Cables and air enter a machine's cabinet through a 620 x 55 mm opening in its back, between two 40 mm square tubes and two posts of the same tube, all flush outside and with corners rounded to 3 mm, and this part closes the opening and carries the connections. Measured from the middle of its length, plus being to the left as seen from behind, and from a line 0.5 mm above its middle height, M5 nuts sit in the tubes at 200 mm to each side, 39 mm up and 56 mm down. On that line come four M25 cable glands at -260, -120, 150 and 195 mm, with inside nuts 31 mm over flats, and an M16 socket at 260 mm. A 260 g air regulator, centred at 30 mm, hangs by two M4 screws 56 mm apart and 12 mm above that line. The cables at -260 and -120 mm carry 230 V mains. People pull on the cables and plug things in; the room is dry and dusty, and 120 are needed a year.

The part has to close a long, low opening and hold six fittings against pulling. A flat sheet can do that, laser cut from 2 mm DC01 steel and powder coated, with no bends.

It measures 640 x 117 mm, so it laps 37 mm onto the lower tube and 25 mm onto the upper one. Both long edges are backed against a push, but against a pull only the four screws hold. Taken as a strip resting on screws 400 mm apart, the plate lifts about 3.3 mm when 100 N pulls at the -120 mm gland. The moment there is 100 x 80 x 320 / 400 = 6400 N mm, and the section beside the hole is 91.7 x 2² / 6 = 61 mm3. That makes 105 N/mm2, under the 140 that DC01 bears at least, so the plate springs back.

The ends lap each post by 10 mm. If the plate were only as long as the opening, the posts' rounded corners would leave a slit 1.2 mm wide and 55 mm high at each end, which lets dust in. The ends cross the four joints between tubes and posts, so the frame's designer is asked to have the welds there ground flush.

All glands lie within 0.5 mm of the opening's middle line, because their nuts are about 36 mm over corners and must pass between the tubes. The closest two stand 45 mm apart, which leaves 9 mm between nuts. Their holes are 25.3 mm and the socket's is 16.3 mm, just clear of the threads.

The regulator's two holes are 5.4 mm, for pressed-in M4 nuts, so it can be changed from outside. Four 5.5 mm holes take the fixing screws.

The plate's coating can insulate it from the frame, so without an earth connection of its own a damaged mains cable could make it live. It therefore has an M4 earth stud, welded on its inner face at -190 mm on the glands' line and masked when the plate is coated. The wiring's designer is asked for a green and yellow wire from the stud to the frame's earth, as thick as the mains cables' thickest core.

The model, in CadQuery:

```python
"""Gland plate. x = 0 is the middle of the opening's length, y = 0 the face on the tubes with +y outward, z = 0 the glands' line, 0.5 mm above the opening's middle height."""

import cadquery as cq

CAB_W = 700
TABLE_Z = 815
TABLE_T = 10
TUBE = 40
HEAD_Z = 670
FRAME_TOP = TABLE_Z - TABLE_T
CROSS_L = CAB_W - 2 * TUBE
CROSS_SCREW = 200
SCREW_IN = 12
POST_LAP = 10  # of the plate's ends on the posts
GLAND_XS, GLAND_Z, PENDANT_X, AIR_X, REGULATOR_SCREWS = (-260, -120, 150, 195), 738, 260, 30, [(-28, 12), (28, 12)]
CLEAR = {3: 3.4, 4: 4.5, 5: 5.5, 6: 6.6, 8: 9}  # clearance holes
CLINCH = {3: 4.2, 4: 5.4, 6: 8.7}  # holes for self-clinching nuts

GLAND_SCREW_ZS = (HEAD_Z + SCREW_IN, FRAME_TOP - TUBE + SCREW_IN)
GLAND_PLATE_SCREWS = [(x, z - GLAND_Z) for x in (-CROSS_SCREW, CROSS_SCREW) for z in GLAND_SCREW_ZS]

bottom, top = HEAD_Z + 3 - GLAND_Z, FRAME_TOP - 15 - GLAND_Z

# an M4 earth stud is welded on its inner face at x = -190, z = 0 before it is coated
plate = (
    cq.Workplane("XZ")
    .moveTo(0, (bottom + top) / 2)
    .rect(CROSS_L + 2 * POST_LAP, top - bottom)
    .extrude(-2)
    .edges("|Y")
    .fillet(3)
)
# XZ faces -y, so negative depths run outward
plate = (
    plate.pushPoints(GLAND_PLATE_SCREWS)
    .circle(CLEAR[5] / 2)
    .cutBlind(-2)
    .pushPoints([(x, 0) for x in GLAND_XS])
    .circle(25.3 / 2)
    .cutBlind(-2)
    .pushPoints([(PENDANT_X, 0)])
    .circle(16.3 / 2)
    .cutBlind(-2)
    .pushPoints([(AIR_X + x, z) for x, z in REGULATOR_SCREWS])
    .circle(CLINCH[4] / 2)
    .cutBlind(-2)
)

result = plate
```
